- Drives a quadcopter upward while turning clockwise, seen from above. Diameter 203.2 mm.
- Sits on a 13.6 mm seat, on a 5 mm shaft that stands 13.3 mm above it. The lock nut is 6.2 mm high with an 11.6 mm flange.
- The motor's flat top lies 0.5 mm below the seat, out to 11 mm radius, and must not be touched.
- Wanted: 25 N at about 17,900 rpm.
- The motor gives 0.19 N·m lasting and 0.40 N·m peak.
- Renters break them, so they must be cheap to replace. 2,000 a year.

A part that is broken and replaced this often should come out of a mould finished. I use nylon with 30% glass for stiffness.

Three blades share the thrust, 8.3 N each. The pitch is 101.6 mm over the outer blade, which I estimate takes 0.31 N·m at full thrust, under the motor's peak; to be tested. Toward the hub the blade angle stays at 28° instead of steepening further.

The root carries the centrifugal pull, so the blade thickens from 1 mm at the tip to 3.4 mm inside the hub (3.8 mm measured upright, as the program has it) and joins it with a 2 mm fillet. The blends are cut back above and below the hub, which keeps them clear of the nut and the motor.

The hub is 6 mm high: with the 6.2 mm nut it uses 12.2 of the shaft's 13.3 mm. Six small blind holes from below thin its heavy ring, so that it cools more evenly.

The model, in build123d:

```python
"""Propeller CW."""

import functools
import math
from build123d import *

HUB_D, HUB_H, HUB_BORE = 13.6, 6, 5.1
HUB_CORES, HUB_CORE_D, HUB_CORE_PCD, HUB_CORE_DEPTH = 6, 1.6, 9.3, 4
ROOT_FILLET = 2  # each blade thickens toward the hub, and blends into it
NUT_ROOM_R, BELL_ROOM_R, ROOM_SLOPE = 7.5, 9, 35  # the blends stay within the hub's two faces so far out, and then slope away
TRAILING_LAND, CAMBER = 0.6, 0.035
PITCH, ROOT_ANGLE = 101.6, 28  # 8 x 4 inch; toward the hub the blade keeps this angle
PLANFORM = [(4.5, 4.8, -3.4, 2.7, 3.8), (8, 5.8, -5.5, 3.1, 3.4), (12, 7.1, -7.6, 3.5, 2.7), (17, 9.5, -10.0, 3.6, 2.3),
            (22, 11.1, -11.3, 3.6, 2.2), (28, 11.4, -11.1, 3.5, 2.1), (35, 11.4, -10.6, 3.4, 2.0), (43, 11.3, -9.8, 3.4, 1.9),
            (51, 10.9, -8.9, 3.3, 1.8), (59, 10.4, -7.9, 3.1, 1.7), (67, 9.9, -6.9, 2.9, 1.6), (74, 9.4, -5.9, 2.6, 1.5),
            (81, 9.0, -5.0, 2.3, 1.4), (87, 8.4, -3.9, 1.9, 1.3), (92, 7.3, -3.2, 1.5, 1.2), (97, 5.0, -3.0, 1.1, 1.1),
            (101.6, 2.3, -2.9, 0.7, 1.0)]


def twisted(r, lead, trail, middle, thickness):
    """Radius, leading edge (ahead, height), trailing edge (ahead, height), thickness measured upright."""
    rise = (lead - trail) * min(PITCH / (2 * math.pi * r), math.tan(math.radians(ROOT_ANGLE)))
    return (r, lead, middle + rise / 2, trail, middle - rise / 2, thickness)


BLADE = [twisted(*row) for row in PLANFORM]
ON_BASE = (Align.CENTER, Align.CENTER, Align.MIN)


def outline(points, radius=0.0, plane=Plane.XY):
    """A closed outline through points (x, y) or (x, y, corner radius)."""
    if sum(a[0] * b[1] - a[1] * b[0] for a, b in zip(points, points[1:] + points[:1])) < 0:
        points = points[::-1]
    corners = [(Vector(x, y), own[0] if own else radius) for x, y, *own in points]
    with BuildSketch() as sketch:
        Polygon(*[p for p, _ in corners], align=None)
        for r in sorted({r for _, r in corners if r}):
            fillet([v for v in sketch.vertices() if any(own == r and (Vector(v) - p).length < 1e-6 for p, own in corners)], r)
    return plane * sketch.face()


def section(points):
    """A half section (radius, height) to revolve about z."""
    return outline(points, plane=Plane.XZ)


def camber_point(row, hand, f, lift=0.0):
    """The point of a blade's mean line, f of the chord behind its leading edge."""
    r, lead, lead_z, trail, trail_z, _ = row
    return Vector(r, hand * (lead + f * (trail - lead)), lead_z + f * (trail_z - lead_z) + 4 * CAMBER * (lead - trail) * f * (1 - f) + lift)


def aerofoil(row, hand):
    def skin(f, side):
        full = 2.6 * math.sqrt(f) * (1 - f)
        return camber_point(row, hand, f, side * (full * (row[5] - 0.6 * TRAILING_LAND) + f ** 0.4 * TRAILING_LAND) / 2)

    # the lower skin ends a little sooner, so that the trailing edge's land stands square to the blade
    chord = row[1] - row[3]
    slope = math.atan((row[2] - row[4]) / chord + 4 * CAMBER)
    lower_end = 1 - TRAILING_LAND * math.sin(slope) * math.cos(slope) / chord
    steps = [(k / 7) ** 2 for k in range(8)]
    points = [skin(f, 1) for f in steps[:0:-1]] + [skin(f * lower_end, -1) for f in steps]
    return Face(Wire([Edge.make_spline(points, parameters=list(range(len(points)))), Edge.make_line(points[-1], points[0])]))


def hub_cores():
    with BuildPart() as cores:
        with PolarLocations(HUB_CORE_PCD / 2, HUB_CORES, 30):
            Cylinder(HUB_CORE_D / 2, HUB_CORE_DEPTH, align=ON_BASE)
    return cores.part


def hub_room(r, z, rise):
    """Half section of the room beyond one face of the hub."""
    out = r + HUB_H / 2 / math.tan(math.radians(ROOM_SLOPE))
    return section([(0, z), (r, z, ROOT_FILLET), (out, z + rise / 2), (out, z + rise), (0, z + rise)])


@functools.cache
def propeller(hand):
    with BuildPart() as blade:
        loft([aerofoil(row, hand) for row in BLADE])
    with BuildPart() as prop:
        with Locations((0, 0, HUB_H / 2)):
            Cylinder(HUB_D / 2, 3 * HUB_H, rotation=(0, 0, 60))
        with PolarLocations(0, 3):
            add(blade.part)
        fillet(prop.faces().filter_by(GeomType.CYLINDER).edges().filter_by(GeomType.BSPLINE), ROOT_FILLET)
        revolve([hub_room(NUT_ROOM_R, HUB_H, HUB_H), hub_room(BELL_ROOM_R, 0, -HUB_H)], Axis.Z, mode=Mode.SUBTRACT)
        Hole(HUB_BORE / 2)
        add(hub_cores(), mode=Mode.SUBTRACT)
    return prop.part


result = propeller(-1)
```
